This piece lifts an exoskeleton's arm support off the top of the shoulder hoop and carries it outward.

Datum: the inner top edge of the hoop's crest, a level 6061 tube whose top face is 38 mm wide. The piece stands on that face. At its outer end it meets a tube of 38 x 16 x 1 mm that falls outward at 8 degrees. The two upper faces meet 78.6 mm outboard and 35.8 mm above the datum, with a 1 mm web between the ends. The web has a 4 mm vent. All joints are permanent.

The arm hangs 34 N at a point 70 mm outboard of the crest's outer edge. Its hinge can add 2.7 N m in the same sense, and the loaded forearm twists the piece by 5 N m about its length.

We need twenty a year, alike for both sides.

From the crest to the given corner, a straight 38 x 16 x 1 mm tube rises at 24 degrees. I choose 6061 to weld to its neighbours.

At the foot, 34 N x 0.070 m + 2.7 N m comes to 5.1 N m of bending. With a section modulus of about 590 mm³ this is 9 MPa. The 5 N m twist adds about 4.5 MPa of shear. Both are low.

The foot is a long wedge cut parallel to the crest, with its tip left 0.8 mm high. At this slope its footprint is 37.2 mm, nearly the crest's full 38 mm, so the weld runs round a broad base. The wedge is too flat for our saw, so it is milled in tilted soft jaws.

The line turns by 32 degrees at the outer end, so that end is sawn at 16 degrees. Two 4.1 mm holes in the upper wall are further vents for the weld, sized for closing with 4 mm blind rivets.

CAD program (FreeCAD, mm):

```python
"""Outrigger rise. Its foot is cut to a wedge that lies flat on the hoop's crest.
The origin is the middle of the tip's upper edge, 0.8 mm straight above the datum edge; x runs outward up the 24 degree slope, and y square out of the upper face."""

import math
import FreeCAD as App
import Part
from FreeCAD import Vector

RIVET_HOLE = 4.1
TUBE_W, TUBE_H = 38, 16
TUBE_WALL = 1
RISE_L, RISE, RISE_TIP = 86, 24, 0.8
RISE_RIVETS = [(49, z) for z in (-13.5, 13.5)]  # they close the welds' vents
DROOP = 8
HEAD_MITRE = (RISE + DROOP) / 2
WEB_T = 1


def cos(a):
    return math.cos(math.radians(a))


def tan(a):
    return math.tan(math.radians(a))


WEB_TAKES = WEB_T / 2 / cos(HEAD_MITRE)  # from the length of the tube on each side of it

# Along x, its outer broad face on y = 0 and of this length
length = RISE_L - WEB_TAKES
tip = RISE_TIP / cos(RISE)
profile = Part.makePolygon([
    Vector(0, 0, -TUBE_W / 2),
    Vector(0, -tip, -TUBE_W / 2),
    Vector((TUBE_H - tip) / tan(RISE), -TUBE_H, -TUBE_W / 2),
    Vector(length - TUBE_H * tan(HEAD_MITRE), -TUBE_H, -TUBE_W / 2),
    Vector(length, 0, -TUBE_W / 2),
    Vector(0, 0, -TUBE_W / 2),
])
rise = Part.Face(profile).extrude(Vector(0, 0, TUBE_W))

bore = Part.makeBox(
    length + TUBE_H, TUBE_H - 2 * TUBE_WALL, TUBE_W - 2 * TUBE_WALL,
    Vector(0, TUBE_WALL - TUBE_H, TUBE_WALL - TUBE_W / 2),
)
rise = rise.cut(bore)

for x, z in RISE_RIVETS:
    rise = rise.cut(Part.makeCylinder(RIVET_HOLE / 2, TUBE_H, Vector(x, -TUBE_H / 2, z), Vector(0, 1, 0)))

result = rise
Part.show(result)
```
